A floor robot charges through two of these at its rear, where sprung pins of 6 mm press on them with about 2 N each time it docks. Take as datum the axis and top face of a 4.4 mm post inside the body: the rear sill's flat face lies 7.5 mm behind the axis, a slot 10.6 mm wide leads over the sill level with the post's top, and the body's outline is 9.6 mm behind. The pin lands on the outside of the sill, within 6 mm below that level; the contact carries 1.2 A at 20 V beside a wet mop, takes a soldered lead inside, and is needed 100,000 times a year.

The contact has to turn from a level foot to an upright face, so one bend in a strip does the whole job. I use phosphor bronze 0.4 mm thick and 10 mm wide, which fits the slot with 0.3 mm to spare on each side. The foot is 14 mm long with a 2.6 mm hole for a small screw into the post, and its inner end takes the lead.

Behind the sill the strip bends down round a 0.8 mm radius, and a straight face of 5.5 mm hangs there. It ends 8.7 mm behind the axis, inside the body's outline. A 2 N push about 5 mm below the bend gives 10 N mm on a section of 0.27 mm³, or 37 MPa, so it springs back.

At this number a progressive die pierces, bends and cuts it off. Nickel plating follows, because the mop keeps the place damp.

The part in FreeCAD (millimetres):

```python
"""Charging contact. About its screw: the foot takes the lead, and the face hangs over the sill"""

import FreeCAD as App
import Part
from FreeCAD import Vector
import math


def pair(x, y):
    """A place and its twin on the other side of the centre line."""
    return [(x, y), (x, -y)]


CLEAR_22 = 2.6
CONTACTS = pair(-164, 22)
CONTACT_T = 0.4
SILL_X = -171.5


def across(outline, y0, y1):
    """Extrudes an outline in X and Z from y0 to y1."""
    face = Part.Face(Part.Wire(outline))
    return face.translated(Vector(0, y0, 0)).extrude(Vector(0, y1 - y0, 0))


CONTACT_WIDE, CONTACT_BEND, CONTACT_FOOT, CONTACT_LEG = 10, 0.8, (SILL_X - CONTACTS[0][0], 6.5), 5.5

x, r, t = CONTACT_FOOT[0], CONTACT_BEND, CONTACT_T


def bend(radius):
    """A quarter arc from the leg up to the foot."""
    k = radius * math.sqrt(0.5)
    return Part.Arc(
        Vector(x - radius, 0, -r), Vector(x - k, 0, -r + k), Vector(x, 0, -r + radius)
    ).toShape()


foot_end = CONTACT_FOOT[1]
leg_end = -r - CONTACT_LEG

outline = [
    bend(r + t),
    Part.LineSegment(Vector(x, 0, t), Vector(foot_end, 0, t)).toShape(),
    Part.LineSegment(Vector(foot_end, 0, t), Vector(foot_end, 0, 0)).toShape(),
    Part.LineSegment(Vector(foot_end, 0, 0), Vector(x, 0, 0)).toShape(),
    bend(r),
    Part.LineSegment(Vector(x - r, 0, -r), Vector(x - r, 0, leg_end)).toShape(),
    Part.LineSegment(Vector(x - r, 0, leg_end), Vector(x - r - t, 0, leg_end)).toShape(),
    Part.LineSegment(Vector(x - r - t, 0, leg_end), Vector(x - r - t, 0, -r)).toShape(),
]

p = across(outline, -CONTACT_WIDE / 2, CONTACT_WIDE / 2)
p = p.cut(Part.makeCylinder(CLEAR_22 / 2, t))

result = p
Part.show(result)
```
